A belt deck, held at its exit end by a column, also hangs near its middle on a flat steel strip, 25 mm wide and 10 mm thick, with a 7.5 mm eye for an M6 bolt. The fixed block beside it has one M6 thread, 19.9 mm to the side of the eye and 16.7 mm lower. A gap of 20 mm lies between block and strip. We need a link between the two that lets a fitter raise or lower the eye by 1 mm, to bring two decks level, with everything in place. It carries about 100 N, and the machine shakes a little. One is fitted to each machine, 40 a year.

A slotted plate could give the millimetre, but it would slip under shaking and has no fine feel. I use a disc with two holes 26 mm apart: one takes the screw into the block, the other is tapped M6 for the strip's bolt. Swinging the disc by 3 degrees moves the eye 1 mm up or down. It also moves it 0.9 mm sideways, which the loose eye and the strip's fit mostly take up.

The screw's head sits in an 11 mm counterbore, 7 mm deep. Because the line between the holes slopes at 40 degrees, that counterbore lies about 2 mm beside the strip, so a key reaches it with the strip fitted.

The disc is 40 mm bright bar, which leaves 2.5 mm of wall outside the counterbore, and it is 20 mm thick to fill the gap. It is turned, then drilled off centre on the mill. The tightened screw holds about 6 N m by friction against the load's 2 N m.

The model, in CadQuery:

```python
"""Hanger eccentric. Swung on its screw, which stands clear of the strip, it raises or lowers the strip's eye.

The origin is on the disc's axis, in the face against the block. z points to the strip, and x from the screw to the eye, which is 40 degrees above
the level when fitted.
"""

import cadquery as cq

CLEARANCE = {3: 3.4, 4: 4.5, 5: 5.5, 6: 6.6, 8: 9, 10: 11, 12: 14}
COUNTERBORE = {3: 6.5, 4: 8, 5: 9.5, 6: 11}
ECCENTRIC = (40, 20)
ECCENTRIC_PIVOT = 12
ECCENTRIC_EYE = 14

d, length = ECCENTRIC

result = (
    cq.Workplane("XY")
    .circle(d / 2)
    .extrude(length)
    .edges("%CIRCLE")
    .chamfer(1)
    # screw hole
    .faces(">Z")
    .workplane(origin=(0, 0, 0))
    .pushPoints([(-ECCENTRIC_PIVOT, 0)])
    .cboreHole(CLEARANCE[6], COUNTERBORE[6], 7)
    # M6 thread for the eye, at its full diameter
    .faces(">Z")
    .workplane(origin=(0, 0, 0))
    .pushPoints([(ECCENTRIC_EYE, 0)])
    .hole(6)
)
```
